A robot arm stands on a welded cabinet, 600 mm square, and four upright corner members carry it. This brief is for one of them.

- It stands on a foot plate whose top is 15 mm above the floor, and carries a top plate whose underside is at 516 mm.
- Its two outer faces lie on the 600 mm square. At least 490 mm must stay clear between neighbours.
- Square rails, 45 mm across, are welded to its two inner sides at 100 to 145 mm and at 471 to 516 mm above the floor.
- Two 8 mm gusset plates, 85 mm high, are welded to the outer faces at the foot.
- Worst load: 3.7 kN down, and 2.6 kN sideways at the foot. The latter comes when the arm swings onto the hard stop of its upright axis, which puts a torque of 4 kN m on the four posts; in normal running it is 1.2 kN.
- Both ends are closed by welding. The whole frame is then powder coated.
- 600 a year.

The height between foot plate and top plate fixes the length at 501 mm. I take square tube, 45 × 45 × 3 mm in S235: it is as wide as the rails, so the faces run flush for welding, and 510 mm stays clear between posts.

Stress is low. The section is about 490 mm², so 3.7 kN gives 7.6 MPa. Sideways, 2.6 kN over the 85 mm below the lower rail bends it with 221 N m. That push runs round the arm's axis, so along the diagonal of the tube, where the section modulus is only about 4.7 cm³: about 47 MPa, against a yield point of 235 MPa. The wall is there for sound welds and stiffness more than for strength.

Sawing square to length is all the shaping it needs. One 4 mm hole in the middle of one wall lets hot air out while the ends are welded shut; without it, the trapped air would blow through the last of the seam.

The part in build123d (millimetres):

```python
"""Post, drawn lying along x about its middle: +x is up, and x = 0 is 265.5 mm above the floor."""

import math
from collections import namedtuple
from build123d import *

TUBE = 45
TUBE_WALL = 3
TUBE_R = 4.5
DECK = 530
PLATE = 15
DECK_T = 14
PITCH = {3: 0.5, 4: 0.7, 5: 0.8, 6: 1, 8: 1.25, 10: 1.5, 12: 1.75, 16: 2}
TAP_DRILL = {3: 2.5, 4: 3.3, 5: 4.2, 6: 5, 8: 6.8, 10: 8.5, 12: 10.2, 16: 14}
FINE, GALLERY_THREAD = 1, 11  # pitch and depth of the thread for a grease fitting


def rear(x, y=0, z=0):
    """A face at x that looks toward +x; its axes are y and z."""
    return Plane((x, y, z), x_dir=(0, 1, 0), z_dir=(1, 0, 0))


def top(z, x=0, y=0):
    return Plane((x, y, z), x_dir=(1, 0, 0), z_dir=(0, 0, 1))


def wrap(circles, inset=0):
    """The outline of tangents and arcs that runs anticlockwise round circles (u, v, r); a negative r is a hollow curve."""
    rounds = [(Vector(u, v), r - inset) for u, v, r in circles]
    normals = []
    for (a, ra), (b, rb) in zip(rounds, rounds[1:] + rounds[:1]):
        normals.append(math.atan2((b - a).Y, (b - a).X) - math.acos((ra - rb) / (b - a).length))
    edges = []
    for k, (centre, r) in enumerate(rounds):
        start, end = normals[k - 1], normals[k]
        sweep = (end - start) % math.tau if r > 0 else -((start - end) % math.tau)
        arc = [centre + Vector(math.cos(t), math.sin(t)) * r for t in (start, start + sweep / 2, end)]
        after, r_after = rounds[(k + 1) % len(rounds)]
        edges += [Edge.make_three_point_arc(*arc), Edge.make_line(arc[2], after + Vector(math.cos(end), math.sin(end)) * r_after)]
    return Wire(edges)


def prism(plane, outline, z0, z1):
    wire = outline if isinstance(outline, Wire) else Wire.make_polygon([(u, v, 0) for u, v in outline])
    return Solid.extrude(plane.offset(z0) * Face(wire), plane.z_dir * (z1 - z0))


def slab(plane, u0, v0, u1, v1, z0, z1):
    return prism(plane, [(u0, v0), (u1, v0), (u1, v1), (u0, v1)], z0, z1)


def spun(profile, plane=Plane.XY, at=(0, 0)):
    """A profile of (radius, height) revolved about the plane's normal."""
    solid = Solid.revolve(Face(Wire.make_polygon([(r, 0, z) for r, z in profile])), 360, Axis.Z)
    return plane * solid.moved(Location((*at, 0)))


Cut = namedtuple("Cut", "kind name size high low at cored lead", defaults=([(0, 0)], 0, 0))


def drilled(name, d, high, low, at):
    return Cut("drill", name, d, high, low, list(at))


def machine(sides):
    """Takes the features of each side (face, features) off the part in hand."""
    for plane, cuts in sides.values():
        for cut in cuts:
            if cut.kind == "flat":
                waste = [slab(plane, *cut.size, cut.low, cut.high)]
            elif cut.kind == "slot":
                waste = [prism(plane, wrap([(*a, cut.size / 2), (*b, cut.size / 2)]), cut.low, cut.high) for a, b in cut.at]
            else:
                r, high, low = cut.size / 2, cut.high, cut.low
                profile = [(0, low), (r, low), (r, high), (0, high)]
                if cut.kind in ("back face", "groove"):
                    profile = [(cut.cored / 2, low), (r, low), (r, high), (cut.cored / 2, high)]
                if cut.lead:
                    profile[2:3] = [(r, high - cut.lead), (r + cut.lead, high)]
                if cut.kind == "tap":
                    core, deep = TAP_DRILL[cut.size] / 2, low - 3 * PITCH[cut.size]
                    profile[:1] = [(0, deep), (core, deep), (core, low)]
                if cut.kind == "gallery":
                    profile[:2] = [(0, low - 0.6 * (r - FINE / 2)), (r - FINE / 2, low), (r - FINE / 2, high - GALLERY_THREAD), (r, high - GALLERY_THREAD)]
                waste = [spun(profile, plane, at) for at in cut.at]
            add(waste, mode=Mode.SUBTRACT)


POST_L = DECK - DECK_T - PLATE
POST_SIDES = {"vent": (top(TUBE / 2), [drilled("vent for welding", 4, 0, -TUBE_WALL, [(0, 0)])])}
wide = TUBE
high = TUBE
wall = TUBE_WALL
r = TUBE_R
length = POST_L
sides = POST_SIDES

with BuildPart() as tube:
    with BuildSketch(rear(-length / 2)):
        RectangleRounded(wide, high, r)
        RectangleRounded(wide - 2 * wall, high - 2 * wall, r - wall, mode=Mode.SUBTRACT)
    extrude(amount=length)
    machine(sides or {})

result = tube.part
```
